When a delivery robot bumps into something, its 6 kg battery wants to keep going. A stop at each end of the pack has to catch it. The front one comes off whenever the battery is changed.

Measured from the pack's centre and the top of the base plate:
- The pack's ends are at 130 mm. It is 165 mm wide, and its underside is 6 mm up, on felt that ends at 100 mm.
- A foam pad, 120 × 30 mm and 10 mm thick, is bonded to the stop and must be squeezed to 7 mm.
- M5 threads in the plate: 118 mm from the centre, 90 mm to either side.
- Plugs sit on the pack's end 72 mm up, so stay below 60 mm.
- At the rear, a circuit board begins at 142 mm.
- Load: 200 N, from stopping 1 m/s within 15 mm.
- Two per robot, 4,000 a year.

An angle does this job: a face for the pad and a foot for the screws. I laser cut it from 3 mm mild steel, bend it once and zinc plate it.

The pad's face stands at 137 mm, which squeezes the foam to 7 mm. The outer face is then at 140, just short of the board. There is no room for a foot on the outside, so it runs inwards under the pack, with 3 mm left above it. Two ears carry the screws out beside the pack, where a key reaches them from above. The face is 128 mm wide and 42 high, which holds the whole pad below the plugs.

The ears are the weakest section. 200 N at 24 mm height, over 16 mm from bend to screws, pulls each screw with 150 N. At 26 mm from the ear's root that is 3,900 N mm on 18 × 3²/6 = 27 mm³, or 144 MPa against a yield of 235.

The part in OpenSCAD (millimetres):

```openscad
// Battery stop.

$fn = 96;

PLATE_T = 3;
BATTERY = [165, 260, 85];
PAD_FITTED = 7;
PAD = [120, 30];
BATTERY_STOP_H = 42;
BATTERY_STOP_SCREWS = [[90, -118], [-90, -118]];

x = BATTERY_STOP_SCREWS[0][0];
y = BATTERY_STOP_SCREWS[0][1];
root = PLATE_T - BATTERY[1] / 2 - PAD_FITTED;
half = PAD[0] / 2 + 4;
eps = 0.01;

// Points of an arc from angle a to angle b.
function arc(centre, r, a, b, steps = 24) =
    [for (i = [0 : steps])
        let (angle = a + (b - a) * i / steps)
        centre + r * [cos(angle), sin(angle)]];

// Cuts holes of one size upward from z = 0 in the part.
module holes(places, d, depth = 10) {
    difference() {
        children();
        for (p = places)
            translate([p[0], p[1], -eps])
                cylinder(d = d, h = depth + eps);
    }
}

module plate() {
    linear_extrude(PLATE_T)
        offset(r = -2) offset(delta = 2) {
            // Strip with the screw ears
            translate([0, y])
                offset(r = 4)
                    square([2 * (x + 6 - 4), 2 * (9 - 4)], center = true);
            // Middle, out to the bend
            translate([-half, root])
                square([2 * half, y - root]);
        }
}

// A flange on sheet that lies on z = 0, bent up at the origin towards -y
// with an inside radius of t. Its foot reaches t into the sheet.
module flange(width, height, t) {
    rotate([90, 0, -90])
        linear_extrude(width, center = true)
            polygon(concat(
                [[-t, 0]],
                arc([0, 2 * t], 2 * t, -90, 0),
                [[2 * t, height], [t, height]],
                arc([0, 2 * t], t, 0, -90),
                [[-t, t]]
            ));
}

holes(BATTERY_STOP_SCREWS, 5.5)
    union() {
        plate();
        translate([0, root, 0])
            flange(2 * half, BATTERY_STOP_H, PLATE_T);
    }
```
